Below each rotor of a spraying drone hangs a spray head of less than 0.2 kg, and this part joins it to the tube that it hangs from. Heights are from the sealing face, which looks down. The tube ends 7 mm above it, in an M24 x 1.5 male thread 8 mm long that is screwed in from 18 mm above; a hose and a lead come down through the tube. The hose ends inside it, on a valve, and from there the head's 4 mm steel pipe runs on down; 9 mm below the face, where it slants at 45°, it reaches 11.5 mm from the axis. The head's cup, 45 mm outside, has a 41 mm recess whose floor, a ledge round a 39 mm bore, must stop 9 mm below the face, and its rim 3 mm below, where a 3.5 mm rubber ring seals. Three M3 screws come up from the head on a 16.5 mm radius and reach 11 mm above the recess's floor. It hangs in spray and wash water. Make 1,600 a year.

The head must be sealed and held without being twisted, since its hose and lead are already plugged in. So only the tube is screwed; the head goes straight onto a spigot and is drawn up by the three screws.

The spigot is 40.9 mm across and 9 mm long. It stops on the floor of the recess, so the ring is squeezed by 0.5 mm. Inside its chamfer only a rim 0.45 mm wide, or 56 mm², bears on that ledge, and the acetal there yields at about 3.6 kN, which is 0.7 N m on each screw. So tighten them to 0.3 N m, which loads it to 27 MPa. The screws engage 11 mm of thread, nearly four diameters, because it is cut in plastic.

Outside, the part widens from 29 mm at the top to 47 mm, which gives the screws their wall and sheds liquid. Below the thread the bore opens to 25 mm for the lead and the slanting pipe, which it clears by 1 mm measured across, and so by 0.7 mm square to the slant.

I turn it from acetal rod in two chuckings. It cuts cleanly, does not corrode, and a mould would need an unscrewing core for the fine thread.

The model, in CadQuery:

```python
"""Atomizer cone. z points up, and the sealing face lies at z = -175."""

import math
import cadquery as cq

PITCH = {2.5: 0.45, 3: 0.5, 4: 0.7, 5: 0.8, 6: 1, 8: 1.25}
LEAD_IN = 0.5
STEM_D = 26
STEM_THREAD = 24
STEM_THREAD_L = 11
CONE_Z = (-157, -175)
CONE_D = 47
CONE_SPIGOT_D = 41
CONE_SPIGOT_END = -184
NOZZLE_R = 16.5


def sin(angle):
    return math.sin(math.radians(angle))


def cos(angle):
    return math.cos(math.radians(angle))


def holes(points, z, d, depth):
    return cq.Workplane("XY", origin=(0, 0, z)).pushPoints(points).circle(d / 2).extrude(depth)


def tapped(body, points, z, thread, depth):
    """Blind threads, drilled three pitches deeper."""
    body = body.cut(holes(points, z, thread, depth))
    return body.cut(holes(points, z, round(thread - PITCH[thread] + 0.01, 1), depth + 3 * PITCH[thread]))


def spin(profile):
    """Revolves a profile of (radius, z) about the z axis."""
    return cq.Workplane("XZ").polyline(profile).close().revolve(360, (0, 0, 0), (0, 1, 0))


FLOOR_HOLES = [(NOZZLE_R * cos(60 * n), NOZZLE_R * sin(60 * n)) for n in range(6)]  # six places on one circle; every other one, from 60 degrees on, takes a screw
TIE_SCREWS, TIE_THREAD_L = FLOOR_HOLES[1::2], 12
ATOMIZER_CONE = [(STEM_THREAD / 2, CONE_Z[0]), (STEM_D / 2 + 1.5, CONE_Z[0]), (CONE_D / 2, CONE_Z[1] + 2), (CONE_D / 2, CONE_Z[1]), (CONE_SPIGOT_D / 2 - 0.05, CONE_Z[1]),
                 (CONE_SPIGOT_D / 2 - 0.05, CONE_SPIGOT_END + LEAD_IN), (CONE_SPIGOT_D / 2 - 0.05 - LEAD_IN, CONE_SPIGOT_END), (STEM_THREAD / 2 + 0.5, CONE_SPIGOT_END),
                 (STEM_THREAD / 2 + 0.5, CONE_Z[0] - STEM_THREAD_L), (STEM_THREAD / 2, CONE_Z[0] - STEM_THREAD_L)]

cone = spin(ATOMIZER_CONE)
cone = tapped(cone, TIE_SCREWS, CONE_SPIGOT_END, 3, TIE_THREAD_L)

result = cone
```
